Links an actuator's rod to the lever of a hoe. Pushed out, it lifts the hoe; drawn in, it must leave the hoe free to follow the ground.
- Datum: the lever's pin when the hoe is up; x away from the rod.
- Pin: a hard 20 mm sleeve, 44 long between the lever's two plates.
- Rod: M12 stud, 24 long, with a 6 mm lock nut; the eye begins 40 mm from the pin.
- Actuator stroke 100 mm, of which the hoe uses 92 mm, set by the end switches; the pin has to be free over all 92.
- Load: 4.5 kN at most, pushing only.
- Soil and rain. The pin slides here all day.
- 40 a year.

A slot does both jobs. Its inner end pushes the pin, and with the rod drawn in the pin can wander along the slot. It gives 94 mm of travel for the 92 mm in use, so the pin never meets the outer end while the end switch stops the rod there. For the actuator's full 100 mm the slot would be 6 mm too short, so the switch has to be set before the hoe is used.

I make it from 20 mm S355, 44 mm wide, with the slot laser cut at 20.5 mm. The thickness comes from the stud: an M12 thread in the plate's edge leaves 4 mm on each side. The pin's pressure is then only 4,500 / (20 × 20) = 11 MPa, and 12 mm of room stays on each side between the lever's plates.

The thread is 21 mm deep for the 18 mm of stud past the nut, and 9 mm of solid metal remains before the slot. About 12 mm is left round the slot. I zinc-plate it, because paint would rub off in the slot and clog it. The zinc wears off too where the pin runs, so the slot needs a wipe of oil before the hoe stands idle for long.

The model, in CadQuery:

```python
"""Float eye. Drawn about the horn's pin, which rests in the slot's inner end."""

from math import cos, dist, radians, sin
import cadquery as cq

PLAY = 0.5


def polar(centre, length, angle):
    return (centre[0] + length * cos(radians(angle)), centre[1] + length * sin(radians(angle)))


PIN_D = 20
HOE_LINK = 400
HOE_GAP = 130
HOE_RISE = 46
HOE_SWING = 62
HOE_PIVOT = (-520, 750)
HOE_KNEE = polar(HOE_PIVOT, HOE_LINK, HOE_RISE)
HOE_ANCHOR, HORN_R, HORN_ANGLE = (150, 1105), 90, 55
UPPER_KNEE = (HOE_KNEE[0], HOE_KNEE[1] + HOE_GAP)
HORN_PIN, HORN_PIN_LOW = (polar(UPPER_KNEE, HORN_R, HOE_RISE + HORN_ANGLE - swing) for swing in (0, HOE_SWING))
JACK_L = dist(HORN_PIN, HOE_ANCHOR)
JACK_STROKE = int(JACK_L - dist(HORN_PIN_LOW, HOE_ANCHOR))
JACK_STUD = 24
FLOAT_EYE_W = 44
FLOAT_EYE_T = 20
FLOAT_ROOT = 40
THIN_NUT = 6

SLEEVE_D = PIN_D - 0.03
FLOAT_TAP = JACK_STUD - THIN_NUT + 3


def float_eye_blank():
    return (
        cq.Workplane("XY")
        .center((JACK_STROKE + 24 - FLOAT_ROOT) / 2, 0)
        .rect(JACK_STROKE + 24 + FLOAT_ROOT, FLOAT_EYE_W)
        .extrude(FLOAT_EYE_T)
        .edges("|Z and <X").fillet(4)
        .edges("|Z and >X").fillet(18)
    )


slot = (
    cq.Workplane("XY")
    .center(JACK_STROKE / 2 + 1, 0)
    .slot2D(JACK_STROKE + 2 + SLEEVE_D, PIN_D + PLAY)
    .extrude(FLOAT_EYE_T)
)
tap = (
    cq.Workplane("YZ", origin=(-FLOAT_ROOT, 0, FLOAT_EYE_T / 2))
    .circle(12 / 2)
    .extrude(FLOAT_TAP)
)

result = float_eye_blank().cut(slot).cut(tap)
```
